This piece holds the wound stator of a small servo motor, carries off its heat (about 70 W) and joins the motor's front and rear ends. Distances run forward from the rear joint face; angles are about the shaft axis.

- Stator stack: 62.09 ± 0.045 across, 38.15 long, front face at 63. It must not turn under 4.7 N m, hot or cold.
- Rear pilot: 61.96 across, 5 long, entering at 0. Front pilot: 59.96 across, 5 long, entering at 85. Each carries an O-ring of 1.5 cord.
- Four M4 screws run right through on a 70 circle, at 60, 150, 240 and 330°.
- Dowels of 3 mm on that circle: front at 300°, fixed here; rear at 30°, sliding in.
- Four M5 mounting screws with 10 mm washers on a 75 circle, at 45° and every 90°, go in from the side behind the front face and need 40 mm of length.
- Outside: 70 mm square at most.
- 3,000 a year.

The section is the same from end to end, so it is extruded in 6063-T6, which conducts heat well. The tie screws' 4.5 holes come with the profile, which saves drilling 85 mm deep.

The bore is 62 H6 up to a shoulder at 63, where it drops to 60. The shoulder sets the stack's place. At 180 °C the bore grows by 62 × 23 × 10⁻⁶ × 160 = 0.23 mm, enough to drop over the largest stack. Warm aluminium later loosens the grip, so epoxy in the joint takes the torque. Both mouths have a 30° lead-in for the O-rings.

Four corner reliefs, 16.5 across and 42 long, let the M5 washers seat with 0.16 mm to spare. They leave 1.3 mm to the bore and 0.8 mm to the nearest tie hole. The reliefs' lips are rounded 0.4. Shallow grooves run along the sides, and one side has two blind rivet holes.

The part in CadQuery (millimetres):

```python
"""Stator housing, with its rear joint face on z = 0 and its front end towards +z.

A station is a place along the shaft, measured forward from the motor's mounting face, which lies 9 in front of this part.
"""

import math
import cadquery as cq

FRAME = 70
CORNER = 7
FLANGE_T = 9
HOUSING_L = 85
HOUSING_REAR = -FLANGE_T - HOUSING_L  # station
GROOVE_PITCH = 12.7
GROOVES = 5  # on each side
GROOVE_R = 2
GROOVE_DEPTH = 0.5
EDGE_BREAK = 0.3
SIDES = (0, 90, 180, 270)
FRONT_BORE = 60
MAIN_BORE = 62
TIE_CIRCLE, TIE_ANGLE = 70, 60  # four tie screws
TIE_HOLE = 4.5
DOWEL_ANGLE = -60
MIDDLE_DOWEL_ANGLE = 30
DOWEL_PRESS, DOWEL_SLIP, DOWEL_DEPTH = 2.98, 3.03, 5.5
POINT = 118
RELIEF_AT, RELIEF_D, RELIEF_L = 28.7, 16.5, 42  # room for the M5 mounting bolts and their ISO 7089 washers
RELIEF_LIP = 0.4  # rounds the edges where a relief runs out through the sides
SEAM_CHAMFER = 0.4  # on the rear edge
RIVET_HOLE, RIVET_DEPTH, RIVET_STATION = 1.6, 1.8, -45
STACK_FRONT = -31  # station


def tan(angle):
    return math.tan(math.radians(angle))


def polar(radius, angle):
    return radius * math.cos(math.radians(angle)), radius * math.sin(math.radians(angle))


def circle_of(diameter, count, first=0):
    return [polar(diameter / 2, first + 360 * k / count) for k in range(count)]


TIES = circle_of(TIE_CIRCLE, 4, TIE_ANGLE)
DOWEL = polar(TIE_CIRCLE / 2, DOWEL_ANGLE)  # in the front joint
MIDDLE_DOWEL = polar(TIE_CIRCLE / 2, MIDDLE_DOWEL_ANGLE)  # in the rear joint
RELIEFS = [(i * RELIEF_AT, j * RELIEF_AT) for i, j in ((1, 1), (-1, 1), (-1, -1), (1, -1))]
GROOVE_ROW = [GROOVE_PITCH * (k - GROOVES // 2) for k in range(GROOVES)]
OUTER_GROOVE = GROOVE_ROW[-1]  # the corners' edge breaks run out in these grooves


def turned(*corners):
    """Half a section, with corners (diameter, z), revolved about z."""
    points = [(d / 2, z) for d, z in corners]
    return cq.Workplane("XZ").polyline(points).close().revolve(360, (0, 0, 0), (0, 1, 0))


def blind_hole(d, depth):
    """A drilled hole that goes down from z = 0 and ends in the drill's point."""
    return turned((0, 0), (d, 0), (d, -depth), (0, -depth - d / 2 / tan(POINT / 2)))


def dowel_hole(d):
    tip = -DOWEL_DEPTH - d / 2 / tan(POINT / 2)
    return turned((0, 0), (d + 2 * 0.3, 0), (d, -0.3), (d, -DOWEL_DEPTH), (0, tip))


def mouth(bore, face, way):
    """Corners of the 30 degree lead-in that takes an O-ring into a bore."""
    return [(bore + 2 * tan(30), face), (bore, face + way)]


STATOR_SHOULDER = STACK_FRONT - HOUSING_REAR
RELIEF_FLOOR = HOUSING_L - RELIEF_L
HOUSING_BORE = [*mouth(MAIN_BORE, 0, 1), (MAIN_BORE, STATOR_SHOULDER), (FRONT_BORE, STATOR_SHOULDER), *mouth(FRONT_BORE, HOUSING_L, -1)[::-1]]
RIVET_HOLES = [(-FRAME / 2, y, RIVET_STATION - HOUSING_REAR) for y in (-GROOVE_PITCH, GROOVE_PITCH)]


def is_lip(e):
    c = e.Center()
    return (
        e.geomType() == "LINE"
        and math.isclose(e.Length(), RELIEF_L, abs_tol=1e-5)
        and math.isclose(max(abs(c.x), abs(c.y)), FRAME / 2, abs_tol=1e-5)
    )


def is_floor_corner(e):
    c = e.Center()
    return abs(c.z - RELIEF_FLOOR) < 0.01 and min(abs(c.x), abs(c.y)) > OUTER_GROOVE + GROOVE_R / 2


housing = (
    cq.Workplane("XY")
    .rect(FRAME, FRAME)
    .extrude(HOUSING_L)
    .edges("|Z")
    .fillet(CORNER)
    .faces("<Z")
    .chamfer(SEAM_CHAMFER)
)

grooves = (
    cq.Workplane("XY")
    .pushPoints([(FRAME / 2 + GROOVE_R - GROOVE_DEPTH, y) for y in GROOVE_ROW])
    .circle(GROOVE_R)
    .extrude(HOUSING_L)
)
for side in SIDES:
    housing = housing.cut(grooves.rotate((0, 0, 0), (0, 0, 1), side))

housing = housing.cut(cq.Workplane("XY").pushPoints(TIES).circle(TIE_HOLE / 2).extrude(HOUSING_L))
housing = housing.cut(turned((0, 0), *HOUSING_BORE, (0, HOUSING_L)))

reliefs = cq.Workplane("XY", origin=(0, 0, RELIEF_FLOOR)).pushPoints(RELIEFS).circle(RELIEF_D / 2).extrude(RELIEF_L)
housing = housing.cut(reliefs)
housing = housing.edges().filter(is_lip).fillet(RELIEF_LIP)
housing = housing.edges().filter(is_floor_corner).chamfer(EDGE_BREAK)

housing = housing.cut(dowel_hole(DOWEL_PRESS).translate((*DOWEL, HOUSING_L)))
housing = housing.cut(dowel_hole(DOWEL_SLIP).rotate((0, 0, 0), (1, 0, 0), 180).translate((*MIDDLE_DOWEL, 0)))
for at in RIVET_HOLES:
    housing = housing.cut(blind_hole(RIVET_HOLE, RIVET_DEPTH).rotate((0, 0, 0), (0, 1, 0), -90).translate(at))

result = housing
```
